Mechanics must reach the boards in a drone's nose, yet rain must stay out. This part is the removable upper skin there.

Datum: centre plane, nose front face, top of the upper deck; figures run sideways, aft and up.

- It rests on the lower nose skin 16.5 up. That skin has an inward ledge at the front, 3 mm deep and 2 mm thick, with its top at the joint.
- Behind lies the top cover, 1.5 thick, its inner face 34 up in the middle. Their joint runs from ±76, 67 aft, to ±41, 118 aft, and straight across between.
- The cover's two front screws, M3 at ±73, 83 aft, pass through posts that end 2 mm above the deck.
- Cables rise to 31 up.
- No screws of its own; it comes off once the cover is away.
- Stock foam tape, 3 × 1 mm, may seal the rear joint, squeezed to 0.7 mm.
- 150 a year.

Since it may have no screws, the hood borrows the cover's. Two hooks at ±28 mm slide forward under the ledge, with 0.3 mm of play. Two feet, 2 mm thick, lie on the deck beneath the cover's posts, and the M3 screws clamp them there. With the cover off, the hood moves back about 4 mm and lifts away.

Rain would fall through the rear joint straight onto the boards. A lap 1.2 mm thick therefore reaches 5 mm under the cover, over 148 mm of width. It lies 0.7 mm below the cover's inner face, which squeezes the 1 mm foam by 0.3 mm. Ended at ±66 mm, lap and foam would leave the last 18 mm of the joint on each side open to rain, so both run on to ±74 mm. On the way they pass the cover's posts, 6.8 mm thick, which stand 3.2 mm behind the joint: there the lap narrows to 2.5 mm, and the foam is trimmed flush with it. Beyond ±74 mm the lower skin's wall leaves no room, so the last 3.5 mm of the joint on each side stays bare, and rain still gets in there, outboard of the boards.

Hooks, feet and lap all undercut the shell, so I print it in PA12 with a 1.5 mm wall. The faceted crown stands 51.5 mm above the deck and clears the cables by about 19 mm. The lap is the tight spot: its underside lies 34 − 0.7 − 1.2 = 32.1 mm up, only 1.1 mm above the highest cable. The crown carries a raised panel of 19 × 48 mm.

CAD program (build123d, mm):

```python
"""Hood. Comes off after the top cover and lays all boards and plugs open.

x = 0 is the centre plane, the nose's front face is at y = -186 and the upper deck's top at z = 386.52; +x is left, +y aft, +z up.
"""

from functools import cache
from math import radians, tan
from build123d import *

UP = (Align.CENTER, Align.CENTER, Align.MIN)
DOWN = (Align.CENTER, Align.CENTER, Align.MAX)
SIDES = (1, -1)  # left, right
WALL = 1.5
DRAFT = 1.5
BELLY = 311
PARTING, TOP, CROWN, SPINE, REAR_SPINE, SHELF = 393, 405, 438, 422, 411, 397
NOSE_Y, NOSE_HALF, FLANK = -186, 34, 82
PLAN = [(NOSE_HALF, NOSE_Y), (FLANK, -110), (FLANK, 57), (100, 77), (73, 141), (51, 181)]
NOSE_SEAM = -119
CHEVRON = [(76, NOSE_SEAM), (41, -68)]  # the nose's rear edge on top
CHIN_Y, CHIN_Z = -165, 331
HOOD_Z = 403
HOOD_FOOT, HOOD_HOOK_X, LEDGE = 2, 28, (3, 2)  # the hood's fixing
LAP_W = 5
LAP_T = 1.2
LAP_HALF = 74  # stops short of the lower nose skin's wall
POST_ROOM = 4.1  # radius kept free round the cover's front posts, which are 6.8 thick
SEAL_GAP = 0.7
RANGER_Z, RANGER_Y, RANGER_SCREWS, RANGER_EAR = 320, -188, 62, 3
DECK_T, FLOOR, DECK_GAP = 1.52, 315, 70
UPPER_DECK = FLOOR + DECK_GAP
DECK_TOP = UPPER_DECK + DECK_T
BULKHEAD_Y = (-103, 56)
RIM_X = 73
SPINE_SCREW_X = 40
MID_POST_Y = -30
TOP_SCREWS = [(s * x, y, z) for x, y, z in ((RIM_X, BULKHEAD_Y[0], 399.5), (RIM_X, MID_POST_Y, SHELF), (SPINE_SCREW_X, BULKHEAD_Y[1], TOP + 1)) for s in SIDES]
ARM_Z = 360


def both_sides(half):
    """A closed outline from its left half."""
    return [*half, *[(-x, y) for x, y in reversed(half)]]


def outline(points, inset=0.0, radius=0.0):
    with BuildSketch() as sketch:
        area = sum(a[0] * b[1] - b[0] * a[1] for a, b in zip(points, [*points[1:], points[0]]))
        Polygon(*(points if area > 0 else points[::-1]), align=None)
        if inset:
            offset(amount=-inset, kind=Kind.INTERSECTION)
        if radius:
            fillet(sketch.vertices(), radius)
    return sketch.sketch


def prism(points, bottom, top, inset=0.0, radius=0.0):
    with BuildPart() as part:
        extrude(outline(points, inset, radius).moved(Pos(0, 0, bottom)), top - bottom, dir=(0, 0, 1))
    return part.part


def drafted(points, bottom, top, inset=0.0, draft=DRAFT):
    """A prism that narrows upward."""
    with BuildPart() as part:
        loft([outline(points, inset + (z - bottom) * tan(radians(draft))).moved(Pos(0, 0, z)) for z in (bottom, top)], ruled=True)
    return part.part


def facet(a, b, c, inside, inset=0.0):
    """The plane through three corners, facing away from a point inside."""
    normal = (Vector(b) - Vector(a)).cross(Vector(c) - Vector(a)).normalized()
    normal = -normal if normal.dot(Vector(inside) - Vector(a)) > 0 else normal
    return Plane(Vector(a) - normal * inset, z_dir=normal)


def faceted(blank, facets, inside, inset=0.0, mirrored=True):
    """A blank with flat facets cut off it, on both sides."""
    with BuildPart() as part:
        add(blank)
        for corners in facets:
            for side in SIDES if mirrored else (1,):
                plane = facet(*[(side * x, y, z) for x, y, z in corners], inside, inset)
                split(bisect_by=plane, keep=Keep.BOTTOM)
    return part.part


def revolved(profile):
    """A body of revolution about z from (radius, z) corners."""
    with BuildPart() as part:
        revolve(Plane.XZ * outline(profile), Axis.Z)
    return part.part


def drill(at, way, d, depth, point=True):
    """A drilled hole's room: full diameter to depth, then the drill's point."""
    tip = d / 2 / tan(radians(59)) if point else 0
    return Plane(at, z_dir=way) * revolved([(0, 0), (d / 2, 0), (d / 2, depth), (0, depth + tip)])


@cache
def hull(inset=0.0):
    """The fuselage up to z = TOP, without crown or ridge."""
    chin = [(0, NOSE_Y, CHIN_Z), (10, NOSE_Y, CHIN_Z), (0, CHIN_Y, BELLY)]
    return faceted(prism(both_sides(PLAN), BELLY + inset, TOP - inset, inset), [chin], (0, 0, ARM_Z), inset, False)


@cache
def nose_body(inset=0.0):
    """The nose with its plinth and crown; the room inside is open to the rear."""
    brow = [(NOSE_HALF, NOSE_Y, TOP), (0, NOSE_Y, TOP), (0, -161, CROWN)]
    cheek = [(*PLAN[0], TOP), (*PLAN[1], TOP), (20, -161, CROWN)]
    blank = prism(both_sides([PLAN[0], PLAN[1], (FLANK, -40)]), TOP - 4, CROWN - inset, inset)
    inside = (0, -130, TOP)
    ledge = [(64, -124, 413), (43, -158, 417), (36, -100, 420)]
    haunch = [(*CHEVRON[0], TOP), (*CHEVRON[1], TOP), (64, -124, 413)]
    flank = [(31, -149, CROWN), (29, -99, CROWN), (42, -149, 417)]
    quarter = [(29, -99, CROWN), (20, -84, CROWN), (40, -92, 418)]
    nape = [(0, -84, CROWN), (20, -84, CROWN), (0, -70, SPINE)]
    plinth = faceted(blank, [brow, cheek, ledge, haunch], inside, inset)
    crown = faceted(blank, [brow, cheek, flank, quarter, nape], inside, inset)
    scoop = faceted(prism([(22 - inset, -150), (60, -150), (60, -90), (22 - inset, -90)], 419 - inset, 445),
                    [[(22, -128, CROWN), (22, -112, CROWN), (35, -120, 419)], [(22, -128, CROWN), (31, -141, CROWN), (35, -137, 419)],
                     [(22, -112, CROWN), (31, -101, CROWN), (35, -103, 419)]], (45, -120, 435), -inset, False)
    dent = faceted(prism([(-30, -190), (30, -190), (30, -150), (-30, -150)], 408, 432 + inset),
                   [[(0, -181, 411), (10, -181, 411), (0, -162, 432)], [(21, -181, 411), (10, -163, 430), (14, -169, 432)]], (0, -180, 428), -inset)
    with BuildPart() as part:
        add([hull(inset), plinth, crown, spine(inset)])
        add([scoop, mirror(scoop, Plane.YZ, mode=Mode.PRIVATE), dent], mode=Mode.SUBTRACT)
    return part.part


@cache
def spine(inset=0.0):
    """The ridge along the top: high in front, low at the rear."""
    inside = (0, 0, TOP)
    high = faceted(prism(both_sides([(45, -90), (45, 70)]), TOP - 4, SPINE - inset),
                   [[(41, -68, TOP), (31, 59, TOP), (34, -77, SPINE)], [(0, 39, SPINE), (20, 39, SPINE), (0, 54, REAR_SPINE)]], inside, inset)
    low = faceted(prism(both_sides([(45, 30), (45, 175)]), TOP - 4, REAR_SPINE - inset),
                  [[(31, 59, TOP), (29, 163, TOP), (28, 54, REAR_SPINE)], [(0, 161, REAR_SPINE), (20, 161, REAR_SPINE), (0, 166, TOP)]], inside, inset)
    with BuildPart() as part:
        add([high, low])
    return part.part


@cache
def back_body(inset=0.0):
    """The body behind the nose, with the spine, the sloping shoulders and the sunk shelves."""
    shoulder = faceted(prism([(50, -125), (90, -125), (90, -50), (50, -50)], SHELF - 2, TOP + 5),
                       [[(55, -100, TOP), (55, -50, TOP), (FLANK, -100, SHELF + 1)]], (80, -80, TOP + 4), -inset, False)
    shelf = faceted(prism([(40, -110), (105, -110), (105, 90), (40, 90)], SHELF - inset, TOP + 5),
                    [[(57, -56, TOP), (50, 21, TOP), (60, -56, SHELF)], [(57, -56, TOP), (FLANK, -91, TOP), (60, -55, SHELF)],
                     [(50, 21, TOP), (*PLAN[3], TOP), (51, 20, SHELF)]], (75, -10, TOP), -inset, False)
    with BuildPart() as part:
        add([prism(both_sides(PLAN), BELLY + inset, PARTING, inset), drafted(both_sides(PLAN), PARTING, TOP - inset, inset), spine(inset)])
        for cut in (shoulder, shelf):
            add([cut, mirror(cut, Plane.YZ, mode=Mode.PRIVATE)], mode=Mode.SUBTRACT)
    return part.part


def nose_zone():
    """What belongs to the nose: all before its seam, and on top up to the chevron."""
    with BuildPart() as part:
        add(prism(both_sides([(110, -220), (110, NOSE_SEAM)]), 280, 450))
        add(prism(both_sides([(CHEVRON[0][0], -200), *CHEVRON]), PARTING, 450))
    return part.part


@cache
def nose_shell():
    with BuildPart() as part:
        add(nose_body())
        with Locations((0, RANGER_Y + 14, RANGER_Z)):  # pad and two posts of the lower nose skin, which the split at HOOD_Z cuts away
            Box(40, 28, 2 * (RANGER_Z - BELLY))
        add([drill((s * RANGER_SCREWS / 2, RANGER_Y - RANGER_EAR, RANGER_Z), (0, 1, 0), 8, 26, False) for s in SIDES])
        add(nose_body(WALL), mode=Mode.SUBTRACT)
        add(nose_zone(), mode=Mode.INTERSECT)
    return part.part


def hood_fixing():
    """The left hook, which slides under the nose's ledge, and the left foot, which the cover's front screw clamps"""
    (x, y, _), toe, under = TOP_SCREWS[0], NOSE_Y + WALL + 0.3, HOOD_Z - LEDGE[1] - 0.3
    with BuildPart() as part:
        with Locations((x - 11, y - 4, DECK_TOP)):
            Box(4, 8, 30, align=UP)
        with Locations((HOOD_HOOK_X, toe + LEDGE[0] + 1.25, under - 2.5)):
            Box(6, 2.5, 20, align=UP)
        add(nose_body(WALL / 2), mode=Mode.INTERSECT)
        with Locations((HOOD_HOOK_X, toe + LEDGE[0] / 2, under)):
            Box(6, LEDGE[0], 2.5, align=DOWN)
        add(prism([(x - 13, y - 8), (x - 9, y - 8), (x + 4, y - 4), (x + 4, y + 4), (x - 13, y + 4)], DECK_TOP, DECK_TOP + HOOD_FOOT))
        with Locations((x, y, DECK_TOP)):
            Cylinder(1.8, HOOD_FOOT, align=UP, mode=Mode.SUBTRACT)
    return part.part


def under_seam(start, end):
    """A strip along the hood's rear edge, measured aft from it."""
    zone = both_sides([(CHEVRON[0][0], -200), *CHEVRON])
    with BuildPart() as part:
        add(prism(zone, PARTING + 2, CROWN, -end))
        add(prism(zone, PARTING + 2, CROWN, -start), mode=Mode.SUBTRACT)
        add(prism(both_sides([(LAP_HALF, NOSE_SEAM), (LAP_HALF, 0)]), PARTING, CROWN), mode=Mode.INTERSECT)
        with Locations(*[(x, y, PARTING) for x, y, _ in TOP_SCREWS[:2]]):  # narrows to 2.5 past the cover's front posts
            Cylinder(POST_ROOM, CROWN - PARTING, align=UP, mode=Mode.SUBTRACT)
    return part.part


def hood_lap():
    """Reaches under the top cover and carries the seal, so that no rain falls through the seam onto the boards"""
    with BuildPart() as root:
        add(under_seam(-WALL, 0))
        add(nose_body(WALL / 3), mode=Mode.INTERSECT)
    with BuildPart() as part:
        add(under_seam(-WALL, LAP_W))
        add(back_body(WALL + SEAL_GAP), mode=Mode.INTERSECT)
        add(root.part)
        add(back_body(WALL + SEAL_GAP + LAP_T), mode=Mode.SUBTRACT)
    return part.part


with BuildPart() as part:
    add(nose_shell())
    split(bisect_by=Plane.XY.offset(HOOD_Z), keep=Keep.TOP)
    with BuildSketch(Plane.XY.offset(CROWN)):  # raised hatch
        with Locations((0, -124)):
            RectangleRounded(19, 48, 3)
    extrude(amount=2.5, taper=15)
    with Locations((0, -122, CROWN + 2.5)):
        Box(1.5, 26, 1.6, mode=Mode.SUBTRACT)
    add([hood_lap(), hood_fixing(), mirror(hood_fixing(), Plane.YZ, mode=Mode.PRIVATE)])

result = part.part
```
